Two small sensor amplifiers sit on the outside of a clear upright tube, 130 mm across, through which a hail tester shoots ice balls. Each is 36 mm wide, 16 mm high and 10 mm deep, lies with its back against the tube, and has a 3.5 mm lead leaving at either side, 5 mm out from the tube's surface. Design the housing that holds one amplifier there and shields it from splashes. The tube's wall is 6 mm thick and has M3 threads 14 mm above and below the amplifier's centre. A cable tie round the tube begins 29 mm above the lower amplifier's centre. The housing rides on a slowly moving carriage and carries only the amplifier and its leads; 40 a year.

The back is hollowed to the tube's 65 mm radius, so the housing seats without rocking and the tube itself closes the pocket. The pocket leaves 0.2 mm round the amplifier's sides and 0.1 mm in front, which holds it without glue.

A 4 mm channel crosses the back from side to side. The leads are laid into it before the housing goes on, so no plug has to be threaded through a hole. Left open, its mouths wouldn't keep splashes out: at each side a gap 4 mm high and about 10 mm deep lies between the lead and the tube, and runs straight to the amplifier. So both mouths are filled round their leads with neutral-cure silicone, 5 mm inward from the housing's sides, once the housing is screwed on. It is of the alkoxy kind, as acetic and oxime kinds can craze clear plastics such as polycarbonate. To change an amplifier, the silicone is cut out and renewed.

The block is 56 mm wide and 56 mm high, and stands 20 mm out from the tube; its sides reach back round the curve and are 26 mm deep. Half its height, 28 mm, stays just under the cable tie. Two M3 x 16 screws grip 10 mm of nylon, which leaves 6 mm for the thread in the tube's wall. Their heads sink into 6.5 mm recesses.

A mill could cut the curved seat, the pocket and the crossing channel from behind, but would need a second set-up for the screw recesses in the front. Nylon powder printing gives it all in one build.

The part in build123d (millimetres):

```python
"""Receiver housing. The origin lies on the tube's axis, level with the amplifier's centre; x runs outward through the housing and z up."""

from build123d import *

XP = (1, 0, 0)
UP = (0, 0, 1)
SIDES = (-1, 1)
STANDING = (Align.CENTER, Align.CENTER, Align.MIN)
CLEAR = {3: 3.4, 4: 4.5, 5: 5.5, 6: 6.6, 8: 9}
TUBE_D = 130
TUBE_R = TUBE_D / 2
RECEIVER_BOX = (56, 56, 20)
AMPLIFIER = (36, 16, 10)
GATE_SCREW = 14
HOUSING_GRIP = 10


def step(point, way, distance):
    return tuple(p + w * distance for p, w in zip(point, way))


def frame(origin, z_dir=UP, x_dir=None):
    return Location(Plane(origin, x_dir=x_dir, z_dir=z_dir))


def block(xs, ys, zs, mode=Mode.ADD):
    """A box between two values on each axis."""
    with Locations(tuple(sum(span) / 2 for span in (xs, ys, zs))):
        Box(*(abs(b - a) for a, b in (xs, ys, zs)), mode=mode)


def boss(d, start, end, at=(0, 0, 0), along=UP, mode=Mode.ADD):
    """A cylinder between two distances along an axis."""
    with Locations(frame(step(at, along, start), along)):
        Cylinder(d / 2, end - start, align=STANDING, mode=mode)


def bore(d, start, end, at=(0, 0, 0), along=UP):
    boss(d, start, end, at, along, Mode.SUBTRACT)


def tube_saddle(size):
    """The plan of a housing that sits on the guard tube, toward +x."""
    wide, _, deep = size
    with BuildSketch() as plan:
        with Locations((TUBE_R + deep - 20, 0)):
            RectangleRounded(40, wide, 4)
        Circle(TUBE_R, mode=Mode.SUBTRACT)
    return plan.sketch


def sensor_pocket(unit, lead_ys):
    """Holds a unit against the tube; its leads are laid in from behind, and the channel's mouths are filled with silicone after fitting."""
    wide, high, deep = unit
    block((TUBE_R - 5, TUBE_R + deep + 0.1), (-wide / 2 - 0.2, wide / 2 + 0.2), (-high / 2 - 0.2, high / 2 + 0.2), Mode.SUBTRACT)
    block((TUBE_R - 15, TUBE_R + deep / 2 + 2), lead_ys, (-2, 2), Mode.SUBTRACT)


size = RECEIVER_BOX
unit = AMPLIFIER

with BuildPart() as housing:
    extrude(tube_saddle(size), size[1] / 2, both=True)
    sensor_pocket(unit, (-size[0], size[0]))
    for s in SIDES:
        bore(CLEAR[3], TUBE_R - 5, TUBE_R + size[2], (0, 0, s * GATE_SCREW), XP)
        bore(6.5, TUBE_R + HOUSING_GRIP, TUBE_R + size[2], (0, 0, s * GATE_SCREW), XP)

result = housing.part
```
